In a sprung patient lift, a plate slides down a vertical rod against a coil spring. One part seats the spring's lower end, guides it, and stops the plate. 200 are needed a year.

Heights are from the top of the load washer on which the part stands:
- load washer: 22.2 mm bore, 36 mm outside; it must feel both spring and stop forces
- rod: 12 mm, through the middle, free to stand without rubbing
- spring: 30 mm inside, 42 mm outside, 143.5 mm free, 24.6 N/mm
- plate's underside: 134 mm up at rest, where the spring must give about 308 N
- the plate travels 33 mm down, then lands on a loose buffer ring, 12.5 × 27 × 8 mm, lying on the part
- at the stop: 1,120 N from the spring and up to 630 N through the ring

The spring moves at every step of the patient and must not squeak or need grease.

308 N at 24.6 N/mm is 12.5 mm of compression, so the spring needs 131 mm under a plate at 134 mm. That leaves a 3 mm flange. The stop height follows in the same way: 134 − 33 − 8 = 93 mm.

I turn the sleeve from acetal rod. It slides quietly against steel without grease, and the load is low: spring and ring together put 1,750 N on the washer's 631 mm², which is 2.8 MPa.

The flange is 42 mm across, as wide as the spring, so the whole coil has a seat. The 27 mm body leaves 1.5 mm all round inside the spring, enough to guide it without gripping, and matches the buffer ring. The 12.5 mm bore clears the rod by about 0.25 mm a side, so all force goes down into the load washer. A 0.5 mm chamfer at the top eases the spring on.

The model, in CadQuery:

```python
"""Stop sleeve. Seats the spring and is the plate's lower stop; it stands on the load washer, which so reads every load."""

import cadquery as cq

FLOAT_RANGE = (-33, 12)
SPRING_OD = 42
SPRING_FITTED = 131
SLEEVE_FLANGE, SLEEVE_D, STOP_RING_H = 3, 27, 8
SLEEVE_H = SLEEVE_FLANGE + SPRING_FITTED + FLOAT_RANGE[0] - STOP_RING_H

result = (
    cq.Workplane("XY")
    .circle(SPRING_OD / 2)
    .extrude(SLEEVE_FLANGE)
    .faces(">Z")
    .workplane()
    .circle(SLEEVE_D / 2)
    .extrude(SLEEVE_H - SLEEVE_FLANGE)
    .faces(">Z")
    .edges()
    .chamfer(0.5)
    .faces(">Z")
    .workplane()
    .hole(2 * 6.25)
)
```
